- Covers the front of an artificial knee, to round it under trousers and keep cloth out of the joint.
- Datum: knee axis; x backwards, z up, knee straight.
- It is carried by a steel head with flat sides 28 mm apart. The head's front is round, 41 mm in diameter about x = -18, from z = 11 up, with an M3 thread facing forward at z = 23. On each flat side a round cap, 14.6 mm in diameter about x = -20.5, z = 19.5, stands out by 2.6 mm.
- Below the head, a hinge block's nose reaches x = -37.5 and moves slightly against the head. It must stay free.
- The shin's fork has its front at x = -34. Its two cheeks stand 28.8 mm apart beside the head, up to z = 13.5, and are rounded at the front by 30 mm about x = -7, z = -16.5. The cover turns with the thigh and needs 3 mm of air there.
- No structural load; knocks and light kneeling.
- Rain, sweat, -10 to 50 °C.
- Make 100 a year.

A crowned outside over a stepped inside suits powder printing: no tool, no supports, and PA12 takes knocks.

The cap is 36 mm wide and reaches forward to x = -46.4. Inside, it is seated on the head's round front with 0.05 mm of play, and its flanks, 3.85 mm thick, lie along the flat sides with 0.15 mm each. Those faces locate it, so one countersunk M3 screw at the front is enough.

Under the seat the inside steps back to x = -38.2. That clears the moving nose by 0.7 mm and the fork's front by 4.2 mm. The tip runs down to z = -12.5 and hides the gap between thigh and shin.

The flanks' lower back edge is an arc of 33 mm radius about x = -7, z = -16.5, the centre of the cheeks' 30 mm rounding. So 3 mm of air are left with the knee straight, and bending it takes the flanks further off. An arc of 34 mm radius from x = -23.5, z = 11.5 to x = -34.8, z = -3 would come within 1.2 mm of the cheeks.

The face is a smooth curve between two upright creases, with flat flanks behind them. A shallow round face, 6 mm across, marks each side.

The inside corners beside the nose set the cap's width. At 34 mm, with square corners, the wall there would be 1 mm at most, 0.4 mm behind the round faces, and nothing near z = -3: too thin for knocks. At 36 mm, with the corners rounded by 1 mm and the flanks ending at z = -2, it is at least 1.4 mm.

CAD program (build123d, mm):

```python
"""Knee cap."""

import math
from build123d import *

def sin(degrees):
    return math.sin(math.radians(degrees))


def cos(degrees):
    return math.cos(math.radians(degrees))


SUNK_M3 = (3.4, 6.72)
LEDGE_Z = -7
NOSE_X = -37.5
STOP_Z = 11
HEAD_X = -18
RIM_D = 41
HEAD_W = 28
CAP_W, CAP_CREASE, CAP_TIP_X, CAP_STEP = 36, -33, NOSE_X - 0.7, (-34, 28.5)
CAP_ROOM_R = 1  # rounds the inside corners beside the nose, where the wall is thinnest
CAP_SCREW_X, CAP_SCREW_Z = -43.3, 23
CAP_ROWS = [(-12.5, -39.6, 6), (-10.5, -41, 10), (-8, -42.5, 14), (-4, -44.5, 17.5), (2, -46.2, 18), (8, -46.4, 18), (16, -45.6, 18), (24, -44, 18), (29, -42, 18), (31, -39.5, 18)]  # z, front, half width
CAP_SPOT, CAP_SPOT_D, CAP_SPOT_ANGLE = (-41.2, 12.9, 8.5), 6, 136  # a shallow round face on each side of the cap


def outline(steps, plane=Plane.XY):
    """A closed outline. A step is a corner (u, v), with a third number for its radius (negative: a chamfer), or the radius of an arc between its neighbours (positive: bulging to the left)."""
    with BuildSketch(plane) as sketch:
        with BuildLine():
            here, radius = steps[0][:2], None
            for step in [*steps[1:], steps[0]]:
                if isinstance(step, tuple):
                    RadiusArc(here, step[:2], radius) if radius else Line(here, step[:2])
                    here, radius = step[:2], None
                else:
                    radius = step
        make_face()
        for u, v, size in (s for s in steps if isinstance(s, tuple) and len(s) == 3):
            corner = sketch.vertices().sort_by_distance((u, v, 0))[0]
            fillet(corner, size) if size > 0 else chamfer(corner, -size)
    return sketch.sketch


def half_section(steps):
    """Half of a turned piece's section: radius and height."""
    return outline(steps, Plane.XZ)


def blend(rows, count):
    """Rows at even steps, on curves that pass through the given ones and never overshoot them."""
    steps = [math.hypot(b[0] - a[0], max(abs(v - u) for u, v in zip(a[1:5], b[1:5]))) for a, b in zip(rows, rows[1:])]
    rates = [[(v - u) / h for u, v in zip(a, b)] for a, b, h in zip(rows, rows[1:], steps)]
    slopes = [rates[0], *([2 * p * q / (p + q) if p * q > 0 else 0 for p, q in zip(a, b)] for a, b in zip(rates, rates[1:])), rates[-1]]
    out = []
    for i in range(count):
        s, k = i * sum(steps) / (count - 1), 0
        while k < len(steps) - 1 and s > steps[k]:
            s, k = s - steps[k], k + 1
        t, h = s / steps[k], steps[k]
        out.append([(1 + 2 * t) * (1 - t) ** 2 * a + t * (1 - t) ** 2 * h * p + t * t * (3 - 2 * t) * b + t * t * (t - 1) * h * q
                    for a, b, p, q in zip(rows[k], rows[k + 1], slopes[k], slopes[k + 1])])
    return out


def facing(point, way):
    """A place at this point whose z axis points that way."""
    return Location(Plane(origin=point, z_dir=way))


UP = (Align.CENTER, Align.CENTER, Align.MIN)


def countersunk(d, head, depth, clear=0.0):
    """A through hole with a 90 degree countersink, down from the origin, and room for the head above it."""
    with BuildPart() as hole:
        top = [(0, clear), (head / 2, clear)] if clear else [(0, 0)]
        revolve(half_section([*top, (head / 2, 0), (d / 2, (d - head) / 2), (d / 2, -depth), (0, -depth)]), Axis.Z)
    return hole.part


def cap_plan(z, front, half):
    """A level of the knee cap: a crowned face between two creases, and flat flanks behind them."""
    with BuildSketch(Plane.XY.offset(z)) as plan:
        with BuildLine():
            depth = CAP_CREASE - front
            Spline((CAP_CREASE, -half), (front + 0.22 * depth, -0.61 * half), (front, 0), (front + 0.22 * depth, 0.61 * half), (CAP_CREASE, half))
            Polyline((CAP_CREASE, half), (-20, half), (-20, -half), (CAP_CREASE, -half))
        make_face()
    return plan.sketch


with BuildPart() as cap:
    loft([cap_plan(*row) for row in blend(CAP_ROWS, 14)])
    extrude(outline([(CAP_TIP_X, -20), (0, -20), (0, 40), (CAP_STEP[0] - 4, 40), CAP_STEP, (-26.5, CAP_STEP[1]), (-26.5, 27), -9.6, (-24.1, 11.8), -33, (-36.7, -2), (CAP_TIP_X, -2)], Plane.XZ), CAP_W, both=True, mode=Mode.SUBTRACT)  # the arc of 33 keeps 3 mm from the fork's cheeks
    with BuildSketch(Plane.XY.offset(STOP_Z)):  # seat on the head
        with Locations((HEAD_X, 0)):
            Circle(RIM_D / 2 + 0.05)
        Rectangle(100, HEAD_W + 0.3, mode=Mode.INTERSECT)
    extrude(amount=30, mode=Mode.SUBTRACT)
    with BuildSketch(Plane.XY.offset(STOP_Z + 0.4)):  # room for the hinge block's nose
        with Locations((CAP_TIP_X, 0)):
            RectangleRounded(30, HEAD_W + 0.3, CAP_ROOM_R, align=(Align.MIN, Align.CENTER))
    extrude(amount=LEDGE_Z - STOP_Z - 2, mode=Mode.SUBTRACT)
    with Locations(facing((CAP_SCREW_X, 0, CAP_SCREW_Z), (-1, 0, 0))):
        add(countersunk(*SUNK_M3, 10, clear=3), mode=Mode.SUBTRACT)
    x, y, z = CAP_SPOT
    with Locations(*(facing((x, way * y, z), (cos(CAP_SPOT_ANGLE), way * sin(CAP_SPOT_ANGLE), 0)) for way in (-1, 1))):
        Cylinder(CAP_SPOT_D / 2, 3, align=UP, mode=Mode.SUBTRACT)

result = cap.part
```
